A disc launcher in a contest robot rests at its front on a single upright, which is the part wanted here. Heights count from the top of the 20 mm square rail on which it stands. An M5 screw comes up through that rail and projects 11.4 mm, on the upright's axis.

The launcher's cross arm, also 20 mm square, lies against the upright's front face with its axis at 242 mm. The arm's M5 screw runs level toward the upright and projects 11.4 mm from the arm. The underside of the launcher's deck is at 252 mm and must not touch the upright. The load is 25 N down, and 15 N sideways when the robot brakes. The arm's height must not drift with vibration. One is made each year.

The arm's screw needs a nut in the front face, so slotted 20 x 20 mm profile in 6063-T6 suits. It is sawn to 251 mm, 1 mm short of the deck, so that the arm alone sets the launcher's height.

A nut in a slot holds by friction only. I therefore drill a 5.2 mm seat across the core at 242 mm. The core lies 6.4 mm below the face, so the screw's tip enters the seat by 11.4 - 6.4 = 5 mm and the arm cannot creep down.

The foot is tapped M5, 14 mm deep, for the screw from below. At worst the sideways load bends the foot with 15 x 242 = 3.6 N m. An M5 screw at 2 N m clamps with roughly 2 kN, and over half the foot's width that resists 2,000 x 0.010 = 20 N m. One screw is enough.

The part in CadQuery (millimetres):

```python
"""Middle front post."""

import cadquery as cq

PLATE = 3
P = 20
HALF = P / 2
SLOT, LIP, SLOT_WIDE, SLOT_KNEE, CORE, BORE = 6, 1.2, 13.4, 2.3, 7.2, 4.2
END_TAP = 14
SEAT_D = 5.2  # a hole across the core takes the tip of a screw, and so fixes the place of a joint along the slot
RAIL_Z = 120
RAIL_TOP = RAIL_Z + HALF
MIDDLE_DECK_Z = 385
ARM_W = -PLATE - HALF
LEVEL_ARM_Z = MIDDLE_DECK_Z + ARM_W

length = MIDDLE_DECK_Z - PLATE - 1 - RAIL_TOP
seat_z = LEVEL_ARM_Z - RAIL_TOP

groove = [(SLOT / 2, HALF + 1), (SLOT / 2, HALF - LIP), (SLOT_WIDE / 2, HALF - LIP), (SLOT_WIDE / 2, HALF - SLOT_KNEE),
          (SLOT_WIDE / 2 - HALF + SLOT_KNEE + CORE / 2, CORE / 2)]
slot = cq.Workplane("XY").polyline(groove[::-1] + [(-x, y) for x, y in groove]).close().extrude(length)

post = cq.Workplane("XY").rect(P, P).extrude(length).edges("|Z").fillet(1)
for angle in (0, 90, 180, 270):
    post = post.cut(slot.rotate((0, 0, 0), (0, 0, 1), angle))
post = post.cut(cq.Workplane("XY").circle(BORE / 2).extrude(length))

seat = cq.Workplane("XZ", origin=(0, 0, seat_z)).circle(SEAT_D / 2).extrude(HALF, both=True)
tap = cq.Workplane("XY").circle(5 / 2).extrude(END_TAP)

result = post.cut(seat).cut(tap)
```
